- One sheet of a stator segment; twelve segments form the ring of a ten-pole servo motor at 3,000 rpm, so the field alternates at 250 Hz.
- About 40.7 million sheets a year.
- Datum: motor axis, with the tooth along x.
- Outside: aluminium housing, bore 74.00 mm, heated for assembly; the ring must stay tight when warm.
- Inside: rotor 43 mm across.
- Stack 40 mm long, handled as one piece before winding.
- Each tooth carries 0.33 mWb and a coil of 44 turns of 0.8 mm wire over 0.25 mm paper, wound before the ring is closed.
- Neighbouring segments meet at 15 degrees either side and must line up by themselves.
- An end insulator locates with a 1.4 mm peg at radius 34.3.
- No airflow, so iron loss counts.

At 250 Hz thin, insulated sheet pays. M270-35A is 0.35 mm thick and comes coated on both faces; 113 sheets make the 40 mm. A progressive die suits the quantity and stacks the segment as it blanks.

The tooth is 6.4 mm wide: 0.33 mWb over 6.4 x 39.55 mm is 1.3 T. The yoke carries half a tooth's flux each way; at the joint it is 3.3 mm deep against half a tooth's 3.2. A shoe 8.6 mm wide at the bore holds the coil in and spreads the flux. The 44 mm bore leaves an air gap of 0.5 mm.

One joint face has a tongue about 0.5 mm high and the other its groove, so the segments align when the ring closes. The outer arc belongs to a 74.08 mm circle, for a 0.08 mm shrink fit.

Two half-sheared dimples, 0.2 mm high, clinch each sheet to the next. With dimples in every sheet the die would clinch each segment to the one before as well. So one sheet in 113, the end one on the dimples' raised side, has two 1.2 mm through holes in their place; the die needs a punch stroke for them that works on every 113th sheet. The program builds both sheets, and its result is the dimpled one. A 1.6 mm hole takes the peg.

The part in CadQuery (millimetres):

```python
"""Stator lamination."""

from math import cos, radians, sin, tan
import cadquery as cq

TEETH, STATOR_D, STATOR_BORE, SHRINK_FIT = 12, 74, 44, 0.08
SHEET_T = 0.35
TOOTH_W, SHOE_W, SHOE_R, YOKE_R, TONGUE_R, TONGUE_H = 6.4, 8.6, 23.2, 32.6, 35.4, 0.7
DIMPLE_D, DIMPLE_H, YOKE_DIMPLE = 1.2, 0.2, (34.5, 6.5)
BOBBIN_PEG_R = 34.3
BOBBIN_PEG_D = 1.4
BOBBIN_PEG_PLAY = 0.2


def lean(angle):
    return tan(radians(angle))


def polar(r, angle):
    return r * cos(radians(angle)), r * sin(radians(angle))


def turned(point, angle):
    c, s = polar(1, angle)
    return point[0] * c - point[1] * s, point[0] * s + point[1] * c, *point[2:]


YOKE_DIMPLES_AT = [(YOKE_DIMPLE[0], side * YOKE_DIMPLE[1]) for side in (-1, 1)]


def outline(points, thickness):
    """A plate with a closed outline through (x, y) or (x, y, corner radius)."""
    plate = cq.Workplane("XY").polyline([p[:2] for p in points]).close().extrude(thickness)
    for x, y, r in [p for p in points if len(p) == 3]:
        corner = cq.selectors.NearestToPointSelector((x, y, thickness / 2))
        plate = plate.edges("|Z").edges(corner).fillet(r)
    return plate


def dimpled(sheet, places, thickness, height):
    """Half-shears a sheet: each peg above is clinched into the pit below the next sheet."""
    pegs = (
        cq.Workplane("XY", origin=(0, 0, thickness))
        .pushPoints(places)
        .circle(DIMPLE_D / 2)
        .extrude(height)
    )
    return sheet.pushPoints(places).circle(DIMPLE_D / 2).cutBlind(height).union(pegs)


def tooth_side(side):
    """From the shoe along the tooth on x to the yoke, as (x, y, radius)."""
    corners = [(SHOE_R, SHOE_W / 2, 0.3), (SHOE_R, TOOTH_W / 2, 0.4), (YOKE_R, TOOTH_W / 2, 0.4)]
    return [(x, side * y, r) for x, y, r in corners]


def yoke_joint(side, rim):
    """Outward along the joint with the next segment: a tongue on one side, its groove on the other."""
    vee = [(TONGUE_R - TONGUE_H, 0), (TONGUE_R, TONGUE_H, 0.4), (TONGUE_R + TONGUE_H, 0), (rim, 0)]
    return [(YOKE_R, side * YOKE_R * lean(180 / TEETH)), *(turned(p, side * 180 / TEETH) for p in vee)]


def make_stator_lamination(end=False):
    """One sheet of the segment on x; the end one, on the dimples' raised side, has holes in their place."""
    lower, upper = (
        [(STATOR_BORE / 2 - 2, side * SHOE_W / 2), *tooth_side(side), *yoke_joint(side, STATOR_D / 2 + 3)]
        for side in (-1, 1)
    )
    sheet = (
        cq.Workplane("XY")
        .circle((STATOR_D + SHRINK_FIT) / 2)
        .circle(STATOR_BORE / 2)
        .extrude(SHEET_T)
        .intersect(outline(lower + upper[::-1], SHEET_T))
        .pushPoints([(BOBBIN_PEG_R, 0)])
        .circle((BOBBIN_PEG_D + BOBBIN_PEG_PLAY) / 2)
        .cutBlind(SHEET_T)
    )
    if end:
        return sheet.pushPoints(YOKE_DIMPLES_AT).circle(DIMPLE_D / 2).cutBlind(SHEET_T)
    return dimpled(sheet, YOKE_DIMPLES_AT, SHEET_T, DIMPLE_H)


result = make_stator_lamination()
```
